Four arms carry the motors of a 484 g quadcopter; 80 are needed a year, ideally all alike. Measure from the motor's axis on its mounting face, x toward the body, in mm.
- Motor: four M2 threads on a 12 circle, at 45° to x, 2.5 deep, screwed from below. Its 2 mm shaft stands 0.3 below the face, and the 4 mm clip on it must be reachable. It pulls up with 3 N and twists with 0.036 N m.
- Leads: three, 1.2 thick, leaving the motor toward the body. Their fitted plug is 10.8 wide, 6 long and 1.4 thick. They must be protected as far as the body.
- Leg: two 5.2 posts with M2 threads at x 65 and 76.6, rising 1.5 above the plane z -7. The body's support lies on that plane from x 58.5 to 81.7.
- Body pocket: 14.7 wide, ends at x 96.8, closed above at z 0 by a tray.
- Tray: a 1 high triangular spigot, corners rounded 2.1 about (85, 0) and (93, ±3.7). M2 screws come down at those three points.

Thrust of 3 N at 65 mm from the first leg screw makes 195 N mm. With a 14.4 x 7 mm arm that gives about 4 MPa at the screw hole, which sintered PA12 carries easily. It is built lying flat, so the layers run along it.

The leads set the section. A channel open underneath leaves a 3.4 mm deck. It starts at a 12 x 5.4 mm slot for the plug and forks round the leg screws, and the body's support closes it near the root. Two pairs of lips leave a 1 mm gap, so the 1.2 mm leads press in from below with their plug on and stay there.

The 23.8 mm motor pad has a 2.5 mm deck, so M2 x 5 screws just fill the motor's threads. Shallow pockets sit on the leg's posts and a triangular recess takes the tray's spigot, each with 0.15 mm a side and a lead-in. Three brass inserts take the screws from above. The arm is symmetrical, so one shape fits every corner.

CAD program (CadQuery, mm):

```python
"""Arm."""

import math
import cadquery as cq

SIDES = (-1, 1)
ARM_LOW = 59
DECK = 66
THIN = 1.0
FIT = 0.15  # seated
LEAD_IN = 0.3
M2_CLEAR = 2.4
M2_COUNTERBORE = 4.2  # ISO 4762 head
INSERT_D = 3
INSERT_L = 3
BOSS_D = 5.4
ARM_L, ARM_W, ARM_H = 96.5, 14.4, DECK - ARM_LOW
ARM_EDGE, PAD_D, PAD_BLEND = 0.8, 23.8, 5
PAD_H, TAPER_X = 6, 50  # the underside rises toward the pad
PANEL_FROM, PANEL_TO, PANEL_DEEP = 31, 52, 0.25
ARM_DECK, GROOVE_Y, ARM_GROOVE_W = 3.4, 4.75, 2.5  # the leads' channel is open underneath and forks round the screws
FORK_FROM, FORK_TO = 47, 60
KEEPERS_X, KEEPER_L, KEEPER_GAP = (26, 37), 3, 1  # the leads are pressed in past these lips
PAD_DECK, PAD_OPENING, PAD_COUNTERBORE = 2.5, 5.5, 4.6
LEG_SCREWS = [(65, 0), (76.6, 0)]
COVER_SCREW = (85, 0)
TRAY_SCREWS = [(93, -3.7), (93, 3.7)]
SPIGOT_R, SPIGOT_H = 2.1, 1
LEAD_SLOT_X, LEAD_SLOT_L, LEAD_SLOT_W = 17, 12, 5.4  # passes the motor's plug on edge
POST_D, POST_PILOT = 5.2, 1.5  # the posts pass through the body's support and locate the arm
BASE_PCD = 12
MOTOR_HOLES = [(BASE_PCD / 2 * math.cos(math.radians(a)), BASE_PCD / 2 * math.sin(math.radians(a))) for a in (45, 135, 225, 315)]


def rounds(spots, d, low, high):
    """Upright bosses or holes."""
    return cq.Workplane("XY").workplane(offset=low).pushPoints(spots).circle(d / 2).extrude(high - low)


def block(xs, ys, zs):
    """A rib, pad or pocket between two values on each axis."""
    size = [abs(b - a) for a, b in (xs, ys, zs)]
    return cq.Workplane("XY").box(*size).translate((sum(xs) / 2, sum(ys) / 2, sum(zs) / 2))


def both(half):
    return (-half, half)


def insert_holes(body, spots, face, length, past, way=-1):
    """Holes for heat-set inserts, downward or upward from a face: a lead-in, the seat, and a step that stops the insert, with room past it for the melt and the screw."""
    return (
        body.cut(rounds(spots, INSERT_D, *sorted((face, face + way * length))))
        .cut(rounds(spots, M2_CLEAR, *sorted((face, face + way * (length + past)))))
        .cut(lead_ins(spots, INSERT_D, face, way))
    )


def lead_ins(spots, d, face, way=-1):
    """Chamfers the mouths of holes that run downward or upward from a face."""
    return (
        cq.Workplane("XY")
        .workplane(offset=face)
        .pushPoints(spots)
        .circle(d / 2 + LEAD_IN)
        .extrude(way * LEAD_IN, taper=45)
    )


def spigot(grow=0.0):
    """The rounded triangle that locates the tray in an arm's root."""
    return cq.Workplane("XY").polyline([COVER_SCREW, *TRAY_SCREWS]).close().offset2D(SPIGOT_R + grow)


def bar(start, end, width, low, high):
    dx, dy = end[0] - start[0], end[1] - start[1]
    return (
        cq.Workplane("XY")
        .workplane(offset=low)
        .center((start[0] + end[0]) / 2, (start[1] + end[1]) / 2)
        .slot2D(math.hypot(dx, dy) + width, width, math.degrees(math.atan2(dy, dx)))
        .extrude(high - low)
    )


inserts = [COVER_SCREW, *TRAY_SCREWS]

arm = (
    rounds([(0, 0)], PAD_D, -ARM_H, 0)
    .union(block((0, ARM_L), both(ARM_W / 2), (-ARM_H, 0)))
    .edges("|Z").edges("<X").fillet(PAD_BLEND)
    .edges("|Z").edges(">X").fillet(1.5)
    .faces(">Z").edges().chamfer(ARM_EDGE)
    .faces("<Z").edges().chamfer(LEAD_IN)
)
underside = (
    cq.Workplane("XZ")
    .polyline([(-PAD_D, -ARM_H), (TAPER_X, -ARM_H), (PAD_D / 2 + PAD_BLEND, -PAD_H), (-PAD_D, -PAD_H)])
    .close()
    .extrude(PAD_D, both=True)
)
arm = arm.cut(underside)
arm = arm.cut(block((PANEL_FROM, PANEL_TO), both(ARM_W), (-PANEL_DEEP, 0)))

# the leads are laid in from below; near the root the body's support closes the channel
arm = arm.cut(block((LEAD_SLOT_X, FORK_FROM), both(LEAD_SLOT_W / 2), (-ARM_H, -ARM_DECK)))
for side in SIDES:
    fork = (FORK_FROM, side * (LEAD_SLOT_W - ARM_GROOVE_W) / 2)
    arm = arm.cut(bar(fork, (FORK_TO, side * GROOVE_Y), ARM_GROOVE_W, -ARM_H, -ARM_DECK))
    groove = (side * GROOVE_Y - ARM_GROOVE_W / 2, side * GROOVE_Y + ARM_GROOVE_W / 2)
    arm = arm.cut(block((FORK_TO, ARM_L), groove, (-ARM_H, -ARM_DECK)))
for x in KEEPERS_X:
    for side in SIDES:
        arm = arm.union(block((x, x + KEEPER_L), (side * KEEPER_GAP / 2, side * LEAD_SLOT_W / 2), (-PAD_H, THIN - PAD_H)))

arm = arm.union(rounds(TRAY_SCREWS, BOSS_D, -SPIGOT_H - INSERT_L - 0.8, -ARM_DECK))
arm = arm.cut(spigot(FIT).extrude(-SPIGOT_H))
arm = arm.cut(spigot(FIT + LEAD_IN).extrude(-LEAD_IN, taper=45))
arm = insert_holes(arm, inserts, -SPIGOT_H, INSERT_L, ARM_H)

arm = arm.cut(rounds(LEG_SCREWS, POST_D + 2 * FIT, -ARM_H, POST_PILOT - ARM_H))
arm = arm.cut(lead_ins(LEG_SCREWS, POST_D + 2 * FIT, -ARM_H, 1))
arm = (
    arm.copyWorkplane(cq.Workplane("XY"))
    .pushPoints(LEG_SCREWS)
    .cboreHole(M2_CLEAR, M2_COUNTERBORE, 2, ARM_H)
)

arm = arm.cut(rounds(MOTOR_HOLES, M2_CLEAR, -PAD_DECK, 0))
arm = arm.cut(rounds(MOTOR_HOLES, PAD_COUNTERBORE, -ARM_H, -PAD_DECK))
arm = arm.cut(rounds([(0, 0)], PAD_OPENING, -ARM_H, 0))

lead_slot = block(
    (LEAD_SLOT_X - LEAD_SLOT_L / 2, LEAD_SLOT_X + LEAD_SLOT_L / 2), both(LEAD_SLOT_W / 2), (-ARM_H, 0)
).edges("|Z").fillet(1.5)
arm = arm.cut(lead_slot)

result = arm
```
